One side of a tricycle's fork, from the front wheel up to the child's left hand. Datum: the steering axis, level with the lower edge of the fork's bracket.

- Wheel socket: 17.6 mm bore, 28 mm deep. Its floor is 232 mm below, 47 mm ahead and 62 mm left, and it leans 6.5 degrees forward going down.
- Bracket: its upright side edge is 53.2 mm left, 20 to 32 mm ahead, and 111 mm tall.
- Above the bracket the part must touch the middle plane, to be joined to its mirror image.
- Hand grip: straight for 100 mm or more, swept back, 220 to 370 mm up, ending 200 to 290 mm out. A bought plug, for a bore of 11 to 13 mm, is pressed in to cover its cut end.
- Load: 500 N forward at the wheel axle, 205 mm below the datum.
- Outdoors, 1,500 km; 10,000 a year.

One tube can do the whole job, so no handlebar joint can slip. The socket sets the outside at 17.46 mm.

The load gives 500 N x 205 mm = 102 N m at the bracket's lower edge. With a 3 mm wall that is 240 MPa in S355. A 2 mm wall would see about 300 MPa, too close to yield beside a weld that has to last.

The tube is bent on a CNC draw bender, all at one radius of 57 mm, 3.3 diameters, so one tool makes every bend. From the socket it bends 6.5 degrees to run upright beside the bracket, then 25 degrees inward until its side touches the middle plane. A 105 degree bend takes it outward, and 66 degrees more turns it back into a 118 mm straight grip. It is zinc plated after welding.

The model, in OpenSCAD:

```openscad
// Left fork tube. The origin is on the steering axis, 48 mm above the brief's datum; x points rearward, y right, z up.

$fn = 96;
BEND_STEP = 2;  // degrees per facet along a bend

TUBE_D = 17.462;
TUBE_R = 57;
TUBE_WALL = 3;  // for a hard push on one pedal
LEG_X = -30;
LEG_Y = 62;
// the legs bend forward to the axle
KICK = 6.5;
KICK_Z = -130;
LOWER_LEG = 127;
// they bend inward and meet
WAIST = 25;
WAIST_Z = 60;
// then outward
SPREAD = 105;
SPREAD_TURN = 17;
CROSSBAR = 60;
// and back, as handles
SWEEP = 66;
SWEEP_TURN = 71;
HANDLE = 118;
HANGER_OFFSET = 28;
SOCKET_TOP = 4;
SOCKET_DEPTH = 28;
AXLE = shift([LEG_X, 0, KICK_Z]) * turn_y(KICK) * shift([-HANGER_OFFSET, 0, -LOWER_LEG]);

function shift(v) = [
    [1, 0, 0, v[0]],
    [0, 1, 0, v[1]],
    [0, 0, 1, v[2]],
    [0, 0, 0, 1]
];

function turn_y(a) = [
    [cos(a), 0, sin(a), 0],
    [0, 1, 0, 0],
    [-sin(a), 0, cos(a), 0],
    [0, 0, 0, 1]
];

function turn_z(a) = [
    [cos(a), -sin(a), 0, 0],
    [sin(a), cos(a), 0, 0],
    [0, 0, 1, 0],
    [0, 0, 0, 1]
];

// From the start of a bend to the corner of its two straights.
function setback(angle, radius) = radius * tan(angle / 2);

waist_bends = TUBE_R * (1 - cos(WAIST)
    + norm([sin(WAIST), cos(WAIST) * cos(SPREAD_TURN)])
    - cos(WAIST) * cos(SPREAD_TURN));  // how far they carry a tube inward

FORK_START = AXLE * shift([HANGER_OFFSET, -LEG_Y, SOCKET_TOP - SOCKET_DEPTH]) * turn_z(180);

// straight, turn, bend
FORK_PATH = [
    [SOCKET_DEPTH - SOCKET_TOP + LOWER_LEG - setback(KICK, TUBE_R), 0, KICK],
    [WAIST_Z - KICK_Z - setback(KICK, TUBE_R), -90, WAIST],
    [(LEG_Y - TUBE_D / 2 - waist_bends) / sin(WAIST), 180 - SPREAD_TURN, SPREAD],
    [CROSSBAR, SWEEP_TURN, SWEEP],
    [HANDLE, 0, 0]
];

function on_bend(angle, radius) =
    shift([radius, 0, 0]) * turn_y(angle) * shift([-radius, 0, 0]);

// Frames along the path; the turns are taken back out so that the tube's facets don't twist.
function centre_line(at, radius, rows, i = 0, turned = 0) =
    i == len(rows) ? [] :
    let (
        straight = rows[i][0],
        turn = rows[i][1],
        bend = rows[i][2],
        corner = at * shift([0, 0, straight]) * turn_z(turn),
        steps = max(1, ceil(bend / BEND_STEP))
    )
    concat(
        [at * turn_z(-turned)],
        [for (k = [0 : steps - 1])
            corner * on_bend(bend * k / steps, radius) * turn_z(-turned - turn)],
        centre_line(corner * on_bend(bend, radius), radius, rows, i + 1, turned + turn)
    );

function ring(frame, r) = [
    for (j = [0 : $fn - 1])
        let (p = frame * [r * cos(360 * j / $fn), r * sin(360 * j / $fn), 0, 1])
        [p[0], p[1], p[2]]
];

// The skin runs up the outside, over the end, down the bore and back to the start.
module tube(frames, d, wall) {
    last = len(frames) - 1;
    rings = concat(
        [for (i = [0 : last]) ring(frames[i], d / 2)],
        [for (i = [last : -1 : 0]) ring(frames[i], d / 2 - wall)]
    );
    n = len(rings);

    polyhedron(
        points = [for (points = rings) for (p = points) p],
        faces = [
            for (i = [0 : n - 1])
                for (j = [0 : $fn - 1])
                    let (
                        a = i * $fn,
                        b = (i + 1) % n * $fn,
                        k = (j + 1) % $fn
                    )
                    for (face = [[a + j, b + j, b + k], [a + j, b + k, a + k]])
                        face
        ],
        convexity = 10
    );
}

tube(centre_line(FORK_START, TUBE_R, FORK_PATH), TUBE_D, TUBE_WALL);
```
